An arch over the front of a farm rover carries its sensors, less than 5 kg. At each upper corner a sloping piece joins the upright leg to the level beam, and holds the emergency stop button. That piece is the task: two per rover, 100 a year.

Leg and beam are aluminium box tube, 30 mm deep in the arch's plane and 90 mm fore and aft, with 2 mm walls and 4 mm corners. The sloping centre line rises 143.2 mm and runs 143.2 mm inward between theirs.

The button sits in the middle of the outer face, on a 22 mm thread. Its nut is 26 mm across flats. The contact block behind it, 38 x 20 mm on a 29.5 mm square foot, reaches 47 mm in from the outer face and must be fitted and replaced from behind. A cap, held by two 3.5 mm tapping screws 76 mm apart along the slope, covers it. A 6 mm cable passes inside, beside the button. People strike the button hard, and it rains.

The piece continues the arch, so I saw it from the same 30 x 90 x 2 mm tube, in 6063-T6. Each joint turns 45 degrees, so both ends are mitred at 22.5 degrees. Sections then match and the cables have a clear way round. The middle line is 202.5 mm long.

The outer face gets a 22.3 mm hole for the button. The contact block reaches 47 mm in and the tube is only 30 mm deep, so the inner face must open. A round 48 mm window does this. The block's widest diagonal is about 43 mm, so it goes through with its nut, and 21 mm of the face remains on each side to carry the arch. A round opening also has no corners from which a crack could start when the button is struck.

Two 2.8 mm pilot holes, 76 mm apart, take the cap's screws. The cable has room in the 90 mm width, beside the nut.

The model, in CadQuery:

```python
"""Arch shoulder."""

import math
import cadquery as cq

MITRE = 22.5
ARCH_W, ARCH_T, ARCH_WALL = 90, 30, 2
ARCH_R = 4
SHOULDER = 152
STOP_CAP_SCREWS = 76
PILOT = 2.8  # for a 3.5 tapping screw

CUT_BACK = ARCH_T / 2 * math.tan(math.radians(MITRE))
LENGTH = SHOULDER * math.sqrt(2) - 2 * CUT_BACK  # on the middle line
STOP_WINDOW = 48


def box_tube(length, mitre, w, h, wall, r):
    """Tube along x, length long on its middle line; a mitre shortens its +y side."""
    blank = length + 2 * w
    outer = cq.Workplane("XY").box(blank, w, h).edges("|X").fillet(r)
    bore = cq.Workplane("XY").box(blank, w - 2 * wall, h - 2 * wall).edges("|X").fillet(r - wall)
    a = w * math.tan(math.radians(mitre))
    mitred = (
        cq.Workplane("XY")
        .polyline([(-length / 2 - a, -w), (length / 2 + a, -w), (length / 2 - a, w), (-length / 2 + a, w)])
        .close()
        .extrude(h, both=True)
    )
    return outer.cut(bore).intersect(mitred)


def make_arch_shoulder():
    outside = cq.Workplane("XZ", origin=(0, -ARCH_T / 2, 0))
    inside = cq.Workplane("XZ", origin=(0, ARCH_T / 2, 0))

    stop_button = outside.circle(22.3 / 2).extrude(-ARCH_WALL)
    window = inside.circle(STOP_WINDOW / 2).extrude(ARCH_WALL)
    cap_screws = (
        inside.pushPoints([(-STOP_CAP_SCREWS / 2, 0), (STOP_CAP_SCREWS / 2, 0)])
        .circle(PILOT / 2)
        .extrude(ARCH_WALL)
    )
    return (
        box_tube(LENGTH, MITRE, ARCH_T, ARCH_W, ARCH_WALL, ARCH_R)
        .cut(stop_button)
        .cut(window)
        .cut(cap_screws)
    )


result = make_arch_shoulder()
```
